A thrust bearing sits in a plate and must not shift when its load reverses. This cover holds its outer ring in. The load toward the cover is 1,000 N, and no shimming is allowed at assembly. Volume: 2,000 a year.

Datum: the plate's outer face, on the screw axis.
- Seat: 26 H7, 13.5 ± 0.03 mm deep.
- Bearing: 26 mm outside, with a seal 22 mm across that lies 0.3 mm below the ring's face. Ring width varies from 11.88 to 12.00 mm.
- Plate threads: four M3 on 29 × 18 mm, 6.5 mm deep.
- A locknut, 18.5 mm over its corners, turns on the axis up to 3.5 mm outside the plate.
- A 25 mm coupling hub turns from 4 mm outside.
- Guide shafts, 12 mm thick, run 28 mm to each side of the axis, so their near flanks are 22 mm from it.
- The plate ends 16 mm above the axis.

The cover has to press on the narrowest ring as well as the widest, so its flange must never seat on the plate. The spigot is 1.75 mm long, and the room behind a 12.00 mm ring is 1.5 mm. That leaves a 0.25 mm gap under the flange. With ±0.03 mm on both spigot and seat, and a ring 0.12 mm narrow, 0.07 mm of grip remains.

Four M3 screws at 0.3 N m give about 0.3 / (0.2 × 0.003) = 500 N each, 2 kN together, twice the load. They need a torque limit, because the flange bends if it is drawn down.

The flange is 36 × 28 × 3 mm, which leaves 0.75 mm to the coupling hub. The 22 mm bore clears the locknut and the seal. I mill the cover from 6061-T6 bar, cutting spigot end and flange face in one set-up, since their distance matters most. It is tumbled and black anodised.

CAD program (build123d, mm):

```python
"""Bearing cover. z = 0 is the flange's face toward the bearing plate; the spigot stands on it.

With a 12.00 mm ring this face lies 0.25 mm outside the plate's outer face, and +z points into the plate.
"""

from build123d import *

EDGE = 0.4  # chamfer round the flange's outer face and at the bore's mouth
LEAD_IN = 0.5  # default chamfer of bore(); the cover's own bore takes EDGE
CLEARANCE = {3: 3.4, 4: 4.5, 5: 5.5}
BEARING_PLATE_T = 15
LIP_BORE = 22  # the cover's bore, the same as in the plate's lip at the bearing's other side
LIP_T = 1.5
BEARING_3000 = (10, 26, 12, 14.5, 22)  # double-row angular contact, at the driven end
FIXED_SEAT_D, FIXED_W = BEARING_3000[1:3]  # H7
FIXED_SEAT_DEPTH = BEARING_PLATE_T - LIP_T
COVER_W, COVER_H, COVER_T, COVER_R = 36, 28, 3, 3
COVER_NIP = 0.25  # the flange stands off the plate, so that the spigot also meets the narrowest ring of ISO 492
SPIGOT_PLAY, SPIGOT_LEAD_IN = 0.1, 0.3
COVER_SCREW = 3
COVER_PITCH_X = 29
COVER_PITCH_Y = 18
SPIGOT_D, SPIGOT_L = FIXED_SEAT_D - SPIGOT_PLAY, FIXED_SEAT_DEPTH - FIXED_W + COVER_NIP
COVER_POINTS = [(i * COVER_PITCH_X / 2, k * COVER_PITCH_Y / 2) for i, k in ((1, 1), (-1, 1), (-1, -1), (1, -1))]
LOW = (Align.CENTER, Align.CENTER, Align.MIN)


def turned(*profile):
    """A solid of revolution about z, from (diameter, z) corners."""
    with BuildPart() as solid:
        with BuildSketch(Plane.XZ):
            Polygon(*[(d / 2, z) for d, z in profile], align=None)
        revolve(axis=Axis.Z)
    return solid.part


def bore(d, depth, lead_in=LEAD_IN):
    """The room of a flat-bottomed bore with a chamfered mouth, from z = 0 downward."""
    return turned((0, 0), (d + 2 * lead_in, 0), (d, -lead_in), (d, -depth), (0, -depth))


def underside(z=0):
    """A work plane on a face that looks toward -z."""
    return Plane(origin=(0, 0, z), x_dir=(1, 0, 0), z_dir=(0, 0, -1))


with BuildPart() as cover:
    Cylinder(SPIGOT_D / 2, SPIGOT_L, align=LOW)
    chamfer(cover.edges().sort_by(Axis.Z)[-1], SPIGOT_LEAD_IN)
    with BuildSketch():
        RectangleRounded(COVER_W, COVER_H, COVER_R)
    extrude(amount=-COVER_T)
    chamfer(cover.edges().group_by(Axis.Z)[0], EDGE)
    with Locations(underside(-COVER_T)):
        add(bore(LIP_BORE, COVER_T + SPIGOT_L, EDGE), mode=Mode.SUBTRACT)
    with Locations(*COVER_POINTS):
        Hole(CLEARANCE[COVER_SCREW] / 2)

result = cover.part
```
